Design the piston for a 40 mm bore with a 15 mm stroke, driven both ways at up to 1.0 MPa, which makes 1,257 N. The free length between the end faces is 39 mm. It carries bought rings: a two-way seal 32 x 40 x 4, a split guide band 4 mm wide and 1.5 thick, a magnet band 31 x 39 x 7.5 that switches outside must read, and in each face a bumper 21 x 29 x 3 with a small bead, standing 1 mm proud. The 16 mm rod comes from the front with an M10 stud, 17 mm long; its 7.75 mm neck carries a 1.8 mm O-ring. Later another part is screwed to the rod's far end, and only the piston's rear face can then be reached to hold it. The yearly number is 300.

Stroke and bumpers leave 39 − 15 − 2 = 22 mm for the length. The three ring grooves take 16 mm of it: seal in front, magnet in the middle, guide band behind. The body is 39.6 mm across, so the guide band carries it in the bore, with 0.12 mm of play, and the metal stays clear. Aluminium 6061 keeps it light and leaves the magnet's field alone.

The bumpers sit in recesses 2 mm deep, undercut for their beads. The rod's shoulder bears on the front recess's floor. Behind it a seat of 10.63 mm squeezes the O-ring on the rod's neck, which shuts the leak along the thread, and it is wide enough for the M10 tap to pass without scoring it.

Two 3 mm holes in the rear face, 16 mm apart, take a face spanner. Outside, grooves, thread and shoulder face are turned in one chucking, so the rod stands true to the bore.

CAD program (FreeCAD, mm):

```python
"""Small piston."""

import math
import FreeCAD as App
import Part
from FreeCAD import Vector

SMALL_BORE, SMALL_STROKE = 40, 15
PISTON_PLAY = 0.4  # off a piston, which rides on its guide ring
GUIDE_PLAY = 0.12  # between a guide ring and its coated bore, taken off the ring's groove
EDGE = 0.5  # chamfers
PITCH = {3: 0.5, 4: 0.7, 5: 0.8, 8: 1.25, 10: 1.5}  # ISO metric coarse
RELIEF = 3
YOKE_L = 72
HEAD_L = 50
TUBE_L = 71
COVER_L = 22
TUBE_X = YOKE_L + HEAD_L
COVER_X = TUBE_X + TUBE_L
BODY_X = COVER_X + COVER_L


def cornered(*corners):
    """An outline through (diameter, z); a corner with a third figure is chamfered by it."""
    points = []
    for k, (d, z, *cut) in enumerate(corners):
        if not cut:
            points.append((d, z))
            continue
        for d1, z1, *_ in (corners[k - 1], corners[k + 1]):
            share = cut[0] / math.hypot((d1 - d) / 2, z1 - z)
            points.append((d + (d1 - d) * share, z + (z1 - z) * share))
    return points


def shaft(*steps, front=EDGE, rear=EDGE, edge=EDGE):
    """The outline of a stepped shaft or hole from (diameter, from z, to z), its ends and outer corners chamfered; negative chamfers open a hole."""
    corners = [(steps[0][0] - 2 * front, steps[0][1]), (steps[0][0], steps[0][1] + abs(front))] if front else [steps[0][:2]]
    for (d0, _, z), (d1, _, _) in zip(steps, steps[1:]):
        cut = [min(abs(edge), abs(d1 - d0) / 4)] if edge else []
        corners += [(d0, z, *cut), (d1, z)] if (d0 - d1) * edge > 0 else [(d0, z), (d1, z, *cut)]
    d, _, z = steps[-1]
    return cornered(*corners, *([(d, z - abs(rear)), (d - 2 * rear, z)] if rear else [(d, z)]))


def hole(*steps, front=EDGE, rear=EDGE, edge=0.3):
    return shaft(*steps, front=-front, rear=-rear, edge=-edge)


def undercuts(bumper, length):
    """For the beads of the bumpers in both faces of a piston."""
    floor = bumper[2] - BUMPER_PROUD
    return [(bumper[1] + 2 * BEAD_H, z, z + BEAD_W) for z in (floor - BEAD_W, length - floor)]


CUP_ROOM = 0.3
PISTON_SEAL = (32, SMALL_BORE, 4)
SMALL_BUMPER = (21, 29, 3)
BUMPER_PROUD = 1
BEAD_H, BEAD_W = 0.5, 0.8  # a bumper's bead snaps in under the lip of its seat
GUIDE_T = 1.5
SMALL_GUIDE = (SMALL_BORE - GUIDE_PLAY - 2 * GUIDE_T, SMALL_BORE - GUIDE_PLAY, 4)
SMALL_MAGNET = (31, 39, 7.5)
RING_ROOM = 0.1  # a guide ring's or magnet's groove is this much wider
GLAND_PILOT_L = 6
GLAND_L = 28
PLUG_NECK = 4
PLUG_Z = 65
GLAND_X = BODY_X - GLAND_PILOT_L
PLUG_X = BODY_X + PLUG_Z - PLUG_NECK
SMALL_PISTON_L = PLUG_X - GLAND_X - GLAND_L - SMALL_STROKE - 2 * BUMPER_PROUD
SMALL_RECESS = SMALL_BUMPER[2] - BUMPER_PROUD
PISTON_STUD = 10
STUD_NECK = PISTON_STUD - 1.5 * PITCH[PISTON_STUD]  # an O-ring on the neck shuts the way along the thread
STUD_CORD = 1.8  # ISO 3601-1; its seat is wide enough for the tap to pass clear
STUD_SEAT, STUD_SEAT_END = STUD_NECK + 1.6 * STUD_CORD, SMALL_RECESS + RELIEF + EDGE
STUD_THREAD_Z = STUD_SEAT_END + (STUD_SEAT - PISTON_STUD) / 2
PEG_HOLES, PEG_D, PEG_DEPTH = [(-8, 0), (8, 0)], 3, 4  # for a face spanner, which holds the rod while the end plug is out
SMALL_PISTON_OUT = shaft((SMALL_BORE - PISTON_PLAY, 0, SMALL_PISTON_L))
SMALL_PISTON_GROOVES = [(d, z, z + w) for d, z, w in ((PISTON_SEAL[0], 2.8, PISTON_SEAL[2] + CUP_ROOM), (SMALL_GUIDE[0], 16.7, SMALL_GUIDE[2] + RING_ROOM), (SMALL_MAGNET[0], 8.3, SMALL_MAGNET[2] + RING_ROOM))]
SMALL_PISTON_IN = [*hole((SMALL_BUMPER[1], 0, SMALL_RECESS), (STUD_SEAT, SMALL_RECESS, STUD_SEAT_END), front=0.3, rear=0, edge=EDGE),
                   *hole((PISTON_STUD, STUD_THREAD_Z, SMALL_PISTON_L - SMALL_RECESS), (SMALL_BUMPER[1], SMALL_PISTON_L - SMALL_RECESS, SMALL_PISTON_L), front=0, rear=0.3)]


def turned(outline):
    points = [Vector(0, 0, outline[0][1]), *(Vector(d / 2, 0, z) for d, z in outline), Vector(0, 0, outline[-1][1])]
    section = Part.Face(Part.makePolygon(points + points[:1]))
    return section.revolve(Vector(0, 0, 0), Vector(0, 0, 1), 360)


def bored(shape, outline, *grooves):
    shape = shape.cut(turned(outline))
    for d, z0, z1 in grooves:
        shape = shape.cut(Part.makeCylinder(d / 2, z1 - z0, Vector(0, 0, z0)))
    return shape


def grooved(shape, *grooves, deep=8):
    for d, z0, z1 in grooves:
        band = Part.makeCylinder(d / 2 + deep, z1 - z0, Vector(0, 0, z0))
        core = Part.makeCylinder(d / 2, z1 - z0, Vector(0, 0, z0))
        shape = shape.cut(band.cut(core))
    return shape


def drilled(shape, face_z, places, d, depth):
    """Holes down into the rear face at face_z."""
    for x, y in places:
        shape = shape.cut(Part.makeCylinder(d / 2, depth, Vector(x, y, face_z - depth)))
    return shape


piston = turned(SMALL_PISTON_OUT)
piston = grooved(piston, *SMALL_PISTON_GROOVES)
piston = bored(piston, SMALL_PISTON_IN, *undercuts(SMALL_BUMPER, SMALL_PISTON_L))
piston = drilled(piston, SMALL_PISTON_L - SMALL_RECESS, PEG_HOLES, PEG_D, PEG_DEPTH)

result = piston.removeSplitter()
Part.show(result)
```
